The battery of a spraying quadcopter is changed at every refill. It is strapped to this part, which slides in from behind on two fixed rails.

Datum: middle of the rails' length, x right as seen from in front, y aft, in mm.
- Rails: 190 long. Each supports from x 62 outward; its groove is 2.5 high and ends at x 82.8. A lip covers the groove from x 78 outward. The rails end at x 86.
- Pushed home, the part must stop against the rails' rear ends.
- Catch: its metal seat has a 10.8 spigot and a 16 rim, and stands at (68, 89).
- Pack: up to 190 x 80 and 2 kg, at least 70 wide, held by two straps whose places vary with the pack.
- Hard landing: about 290 N on the pack.
- Spray, dust, frost.
- 150 a year.

Everything here lies in one plane, so a routed plate does it. I take 2 mm phenolic laminate: it runs in the 2.5 mm grooves with 0.5 mm to spare and doesn't conduct under a battery.

The plate is 164 mm wide, 0.8 mm short of each groove, because the plastic parts around it shrink in frost. At the rear it widens to 172 mm for the last 6 mm, and these shoulders stop on the rails' ends. The front corners are chamfered to find the grooves.

Packs differ, so there are five rows of 15 mm slots, 38 mm apart, for the straps. They also save weight, but cost strength. In the hard landing a 70 mm pack bends the plate with about 6.5 N m; the 121 mm left between the slots then sees about 80 MPa. That is near what this laminate bears, so it must be tested.

An 11 mm hole takes the catch's seat.

CAD program (FreeCAD, mm):

```python
"""Battery tray."""

import math
import FreeCAD as App
import Part
from FreeCAD import Vector

TRAY_HALF = 82
TRAY_L = 196
TRAY_T = 2
TRAY_STOP = 6
SLOT_ROWS, SLOT_PITCH, SLOT_W, SLOT_L, SLOT_X, SHORT_SLOT_L, SLOT_R = 5, 38, 15, 54, 45, 14, 3.5
RAIL_OUT = 86
RAIL_L = TRAY_L - TRAY_STOP
CATCH_X = 68
CATCH_Y = 89
SEAT_HOLE = 11
SIDES = (1, -1)


def corners_at(shape, points):
    return [e for e in shape.Edges
            if any(math.dist((e.CenterOfMass.x, e.CenterOfMass.y), p) < 0.01 for p in points)]


def slot(length, x, y):
    box = Part.makeBox(length, SLOT_W, TRAY_T, Vector(x - length / 2, y - SLOT_W / 2, 0))
    return box.makeFillet(SLOT_R, [e for e in box.Edges if e.BoundBox.ZLength > TRAY_T / 2])


tray = Part.makeBox(2 * TRAY_HALF, RAIL_L, TRAY_T, Vector(-TRAY_HALF, -RAIL_L / 2, 0))
shoulders = Part.makeBox(2 * RAIL_OUT, TRAY_STOP, TRAY_T, Vector(-RAIL_OUT, RAIL_L / 2, 0))  # shoulders that stop on the rails
tray = tray.fuse(shoulders).removeSplitter()
tray = tray.makeChamfer(2, corners_at(tray, [(s * TRAY_HALF, -RAIL_L / 2) for s in SIDES]))
tray = tray.makeFillet(3, corners_at(tray, [(s * RAIL_OUT, RAIL_L / 2 + TRAY_STOP) for s in SIDES]))
tray = tray.makeFillet(1.1, corners_at(tray, [(s * TRAY_HALF, RAIL_L / 2) for s in SIDES]))

cutouts = []
for row in range(SLOT_ROWS):
    y = -TRAY_STOP / 2 + (row - (SLOT_ROWS - 1) / 2) * SLOT_PITCH
    for s in SIDES:
        cutouts.append(slot(SLOT_L, s * SLOT_X, y))
    cutouts.append(slot(SHORT_SLOT_L, 0, y))
cutouts.append(Part.makeCylinder(SEAT_HOLE / 2, TRAY_T, Vector(CATCH_X, CATCH_Y, 0)))

result = tray.cut(cutouts)
Part.show(result)
```
